- Closes one bay of a welded runway on its outside and stiffens it against racking.
- Datum: outer face of the posts, at their foot.
- The posts stand 1,100 mm apart and are 100 mm deep.
- On the inner side a 9.53 mm plate fills the bay, its outward face 90.47 mm from the datum.
- A beam lies on the posts at 685 mm; the 65 mm under it stay open.
- Some panels carry a 30 x 30 mm cable arm, its top 448 mm up.
- Load: a stop against the end buffers puts up to 27 kN along the runway, shared by ten bays.
- The foot edge is exposed to hands.
- 60 a year.

The gap under the beam leaves the panel's top edge without support. I bend that edge inward until it meets the inner plate, 90.47 mm from the outer face. Panel, flange, inner plate and posts then form a box that is open only at its foot, and stiffer than two separate sheets.

It is 12.7 mm S235 plate, 1,100 long and 620 high, cut by laser and bent once with a 20 mm inside radius. Its share of a buffer stop is 2,700 N over 1,100 x 12.7 mm, or 0.2 MPa, so strength doesn't set the thickness. Three edges lie in weld seams and stay square. Only the foot stays free, and its edges are broken by 0.5 mm.

The model, in FreeCAD:

```python
"""Girder panel. Only its foot stays a free edge: the other three lie in weld seams."""

import math

import FreeCAD as App
import Part
from FreeCAD import Vector

T_SKIN = 9.53
T_WALL = 12.7
EDGE_BREAK = 0.5  # ground on the cut edges of plates that a hand meets
BEND = {T_WALL: 20}  # inside radius by thickness
POST_TUBE = (200, 100, 10, 15)
POST_W, POST_D = POST_TUBE[:2]
POST_PITCH = 1300
BAY_L = POST_PITCH - POST_W
PANEL_H = 620

x = -BAY_L / 2
flange_end = POST_D - T_SKIN
inner = BEND[T_WALL]
outer = inner + T_WALL
bend_y, bend_z = outer, PANEL_H - outer


def bend_arc(radius, start, end):
    """Quarter arc about the bend's centre, between two points."""
    offset = radius * math.sqrt(0.5)
    middle = Vector(x, bend_y - offset, bend_z + offset)
    return Part.Arc(start, middle, end).toShape()


# Web, with the foot's edges broken
web = [
    Vector(x, 0, bend_z),
    Vector(x, 0, EDGE_BREAK),
    Vector(x, EDGE_BREAK, 0),
    Vector(x, T_WALL - EDGE_BREAK, 0),
    Vector(x, T_WALL, EDGE_BREAK),
    Vector(x, T_WALL, bend_z),
]

# Top flange
flange = [
    Vector(x, bend_y, PANEL_H - T_WALL),
    Vector(x, flange_end, PANEL_H - T_WALL),
    Vector(x, flange_end, PANEL_H),
    Vector(x, bend_y, PANEL_H),
]

profile = Part.Wire([
    Part.makePolygon(web),
    bend_arc(inner, web[-1], flange[0]),
    Part.makePolygon(flange),
    bend_arc(outer, flange[-1], web[0]),
])
panel = Part.Face(profile).extrude(Vector(BAY_L, 0, 0))

result = panel
Part.show(result)
```
